- Closes most of the opening in a robot base's deck, and comes off without moving the arm that stands through it.
- Datum: the arm's axis; x across, y ahead.
- Opening: x = ±405, y = -1,088 to 260, corners of 10 mm radius. The frame round it is 3 mm thick.
- The arm's round foot is 328 mm across at this level, centred on the datum.
- Supports are flush with the frame's underside. Their M6 threads lie at x = ±150 and ±215 for y = -1,078; at ±215 for y = 250; at ±375 for y = -700, -300, 15 and 120; and at ±322 and ±375 for y = -980.
- A small second piece may close what is left in front of the arm.
- One person lifts it, so 25 kg at most. Hands touch its edges.
- 120 a year.

The arm stays in place, so a closed hole round its foot is ruled out. The plate has a half-round cut-out of 338 mm behind the axis, 5 mm clear of the foot, and a slot 371 mm wide from there to the front edge. The slot is wider than the foot, so the plate lifts slightly and slides off backwards.

It is flat 3 mm DC01, the frame's own thickness, so the two lie level. The outline is 808 × 1,346 mm and leaves a 1 mm seam all round. With the slot cut out it weighs 0.946 m² × 3 mm × 7.85 = 22 kg, within one person's lift.

Eighteen 7.5 mm holes give the M6 screws play, since their threads sit in a weldment. Laser cutting makes outline and holes in one go. The edges get a 0.3 mm chamfer on both sides for the hands that lift it; it is cut, but not drawn.

The part in CadQuery (millimetres):

```python
"""Deck plate."""

import cadquery as cq


def grid(us, vs):
    return [(u, v) for u in us for v in vs]


def both(half):
    return -half, half


PEDESTAL_RIM = 326
DECK_FRONT = 290
DECK_BACK = -1110
DECK_THICK = 3
POST = (50, 5)
SHEET_HOLE = 7.5
WELD_PLAY = 4  # between the welded chassis and a sheet that fits over it; its threads for deck, panels, lid and arm are cut after welding
RAIL_ENDS = (DECK_BACK + DECK_THICK + WELD_PLAY, DECK_FRONT - DECK_THICK - WELD_PLAY)
CROSS_Y = (RAIL_ENDS[0] + POST[0] / 2, 250)
DECK_SCREW_X = (-215, -150, 150, 215)
HATCH_HALF, HATCH_ENDS, SLOT_HALF, SEAM = 405, (CROSS_Y[0] - 10, CROSS_Y[1] + 10), 185, 1
TAB_X = 375
TAB_Y = (-700, -300, 15, 120)
LONG_TAB_Y, LONG_TAB_HOLES = -980, (-53, 0)

HATCH_SCREWS = grid(DECK_SCREW_X, CROSS_Y) + grid(both(TAB_X), TAB_Y)
HATCH_SCREWS += [(x, LONG_TAB_Y) for u in LONG_TAB_HOLES for x in both(TAB_X + u)]


def oblong(us, vs, radius):
    """A plate of the deck's thickness, its corners rounded."""
    return (
        cq.Workplane("XY")
        .center((us[0] + us[1]) / 2, (vs[0] + vs[1]) / 2)
        .rect(us[1] - us[0], vs[1] - vs[0])
        .extrude(DECK_THICK)
        .edges("|Z")
        .fillet(radius)
    )


def hatch(inset=0):
    return oblong(both(HATCH_HALF - inset), (HATCH_ENDS[0] + inset, HATCH_ENDS[1] - inset), 10 - inset)


def deck_slot(grow):
    return oblong(both(SLOT_HALF + grow), (-grow, DECK_FRONT), 4 + grow)


def hatch_sheet():
    return (
        hatch(SEAM)
        .faces(">Z")
        .workplane(origin=(0, 0, 0))
        .hole(PEDESTAL_RIM + 12)
        .faces(">Z")
        .workplane(origin=(0, 0, 0))
        .pushPoints(HATCH_SCREWS)
        .hole(SHEET_HOLE)
    )


def deck_plate():
    """Comes off backwards from round the pedestal, and lays bare the arm's two rear bolts, its connectors and the pump."""
    return hatch_sheet().cut(deck_slot(SEAM / 2))


result = deck_plate()
```
